One end of our gripper is closed by a plate that carries three cable connectors and the control board. Yearly need: 600.

Datum: plate centre, outer face; u along the gripper's height, v across.
- Housing recess: 72.5 x 79.5, corner radius 5.25, 3.3 deep, with a 1 mm soft gasket on its floor. The floor has an opening of 54.5 x 72 for posts, connectors and board, with lobes of 10 mm radius round the two connectors at u = -20.25 and lugs of 4.6 mm radius under the screws at (0, ±35). The gasket has the same opening, and 5 mm holes at the screws. M2.5 threads at the corners and mid-sides of a 63.5 x 70 rectangle.
- Connectors at (-20.25, 20.5), (-20.25, -16) and (16.25, -16): 15 mm threads with a flat 6.7 from centre on the +v side, sealed from behind, with nuts outside.
- Control board: front face 7.5 behind the outer face, M2.5 screws at (±23.5, ±32).
- Switches and sockets need an opening of 31 x 31.5 at (7.75, 11.3); its sides may come in by 1 mm at their middle. Its later cover takes two M2.5 screws, 36 apart along u.

The outer face must end flush. The gasket needs about 20 % squeeze, whatever the screw torque. Spray water outside.

Flush fit and a fixed squeeze are the main demands. I mill the plate from 6061 and nickel plate it. Lands and posts come from the same piece, so no loose spacers are needed between plate and control board.

- The plate is 72 x 79 x 2.5 mm, 0.25 mm clear all round.
- Eight lands, 4.6 mm across and 0.8 mm high, seat on the recess floor. They stop the gasket at 0.8 of 1.0 mm and bring the face flush: 2.5 + 0.8 = 3.3.
- M2.5 heads are countersunk.
- The connector holes are 15.2 mm with a matching flat, so a connector can't turn while its nut is tightened.
- Four posts, 5.5 mm across and 5 mm high, put the board at 7.5 mm. Their threads run 5.2 mm deep and stay blind.
- The window narrows by 0.8 mm at the middle of two sides, which leaves 2 mm of metal beside the cover's threads.
- The plate alone doesn't keep spray out: the 31 x 31.5 mm window and the two M2.5 threads beside it go right through to the control board. I ask the cover's designer for a cover of 35 x 33.8 mm, centred on the window, with an ear 6 mm across round each screw; it clears the connectors' nuts by at least 0.3 mm. Under it lies a soft 1 mm gasket of the same outline, open only at the screws and at the USB socket that stands 1 mm proud of the face; there the cover is hollow by 1 mm. Its two screws are self-sealing and end within the plate's 2.5 mm. Until this cover is on, the gripper must be kept from spray.
- Between the window and the nut at (16.25, -16) there is only 1.45 mm of face. The window's edge is therefore chamfered by just 0.1 mm, which leaves the cover's gasket 1.45 - 0.3 - 0.1 = 1.05 mm to bear on; a chamfer of 0.4 mm would leave 0.75 mm.

CAD program (FreeCAD, mm):

```python
"""Connector plate. X runs along u and Y along v; the plate's centre is at X = 47.75, Y = 0. Z = 0 is the outer face, and the housing's inside lies toward -Z."""

import FreeCAD as App
import Part
from FreeCAD import Vector

PITCH = {2.5: 0.45, 3: 0.5, 4: 0.7, 5: 0.8, 6: 1}
CLEAR = {2.5: 2.9, 3: 3.4, 4: 4.5, 5: 5.5, 6: 6.6}
SINK = {2.5: 5.6, 3: 6.7}  # heads of ISO 10642
PLATE_U = 47.75
PLATE_L = 72
PLATE_W = 79
PLATE_R = 5
PLATE_T = 2.5
GASKET_T = 1
GASKET_SQUEEZE = 0.2
LAND_D = 4.6
RECESS = PLATE_T + GASKET_T - GASKET_SQUEEZE
PLATE_PATTERN = (63.5, 70)
PLATE_SCREWS = [(PLATE_U + a * PLATE_PATTERN[0] / 2, b * PLATE_PATTERN[1] / 2) for a in (-1, 0, 1) for b in (-1, 0, 1) if a or b]
PORT_SPACING, BUS_OUT = 36.5, (27.5, -16)
BUS_IN, POWER_IN = (BUS_OUT[0], BUS_OUT[1] + PORT_SPACING), (BUS_OUT[0] + PORT_SPACING, BUS_OUT[1])
PORTS = [BUS_IN, BUS_OUT, POWER_IN]
WINDOW_AT, WINDOW_L, WINDOW_W, WINDOW_R, WINDOW_CHAMFER = (55.5, 11.3), 31, 31.5, 3.5, 0.1  # a larger chamfer would take the face that the cover's gasket bears on
WAIST_IN, WAIST_R = 0.8, 30  # the window narrows beside the threads for its cover
WINDOW_THREADS = [(WINDOW_AT[0] + side * 18, WINDOW_AT[1]) for side in (-1, 1)]
POST_D, POST_H, POST_THREAD = 5.5, 5, 5.2
POSTS = [(PLATE_U + a * 23.5, b * 32) for a in (-1, 1) for b in (-1, 1)]
PORT_THREAD = 15
PORT_FLAT = 6.7
PORT_PLAY = 0.1
CONTROL_FACE = -PLATE_T - POST_H


def from_above(z, points, shape):
    return [shape.translated(Vector(x, y, z)) for x, y in points]


def from_below(z, points, shape):
    return from_above(z, points, shape.rotated(Vector(0, 0, 0), Vector(1, 0, 0), 180))


def cylinder_down(d, depth):
    return Part.makeCylinder(d / 2, depth, Vector(0, 0, -depth))


def hole(d, depth, lead=0.0):
    tool = cylinder_down(d, depth)
    if lead:
        tool = tool.fuse(Part.makeCone(d / 2, d / 2 + lead, lead, Vector(0, 0, -lead))).removeSplitter()
    return tool


def tapped(size, depth):
    return hole(size, depth).fuse(hole(size - PITCH[size], depth + 1.5 * PITCH[size])).removeSplitter()


def countersunk(size, depth):
    return hole(CLEAR[size], depth, (SINK[size] - CLEAR[size]) / 2)


def rounded(at, length, width, radius):
    box = Part.makeBox(length, width, PLATE_T, Vector(at[0] - length / 2, at[1] - width / 2, -PLATE_T))
    corners = [e for e in box.Edges if abs(e.Vertexes[0].Z - e.Vertexes[-1].Z) > PLATE_T / 2]
    return box.makeFillet(radius, corners)


def window():
    waist = Part.makeCylinder(WAIST_R, PLATE_T + 2, Vector(0, 0, -PLATE_T - 1))
    offset = WINDOW_L / 2 + WAIST_R - WAIST_IN
    waists = from_above(0, [(WINDOW_AT[0] + side * offset, WINDOW_AT[1]) for side in (-1, 1)], waist)
    return rounded(WINDOW_AT, WINDOW_L, WINDOW_W, WINDOW_R).cut(waists)


def port(grow=0.0):
    """A connector's thread, with the flat that keeps it from turning."""
    thread = cylinder_down(PORT_THREAD + 2 * grow, PLATE_T)
    below_flat = Part.makeBox(2 * PORT_THREAD, 2 * PORT_THREAD, PLATE_T, Vector(-PORT_THREAD, PORT_FLAT + grow - 2 * PORT_THREAD, -PLATE_T))
    return thread.common(below_flat)


plate = rounded((PLATE_U, 0), PLATE_L, PLATE_W, PLATE_R)
plate = plate.cut(window()).removeSplitter()
window_edges = [
    e
    for e in plate.Edges
    if abs(e.CenterOfMass.z) < 1e-4
    and abs(e.CenterOfMass.x - WINDOW_AT[0]) < WINDOW_L / 2 + 0.5
    and abs(e.CenterOfMass.y - WINDOW_AT[1]) < WINDOW_W / 2 + 0.5
]
plate = plate.makeChamfer(WINDOW_CHAMFER, window_edges)
plate = plate.cut(from_above(0, PORTS, port(PORT_PLAY)))

lands = from_above(-PLATE_T, PLATE_SCREWS, cylinder_down(LAND_D, RECESS - PLATE_T))
posts = from_above(-PLATE_T, POSTS, cylinder_down(POST_D, POST_H))
plate = plate.fuse(lands + posts).removeSplitter()

plate = plate.cut(from_above(0, PLATE_SCREWS, countersunk(2.5, RECESS)))
plate = plate.cut(from_above(0, WINDOW_THREADS, hole(2.5, PLATE_T)))
plate = plate.cut(from_below(CONTROL_FACE, POSTS, tapped(2.5, POST_THREAD)))

result = plate.removeSplitter()
Part.show(result)
```
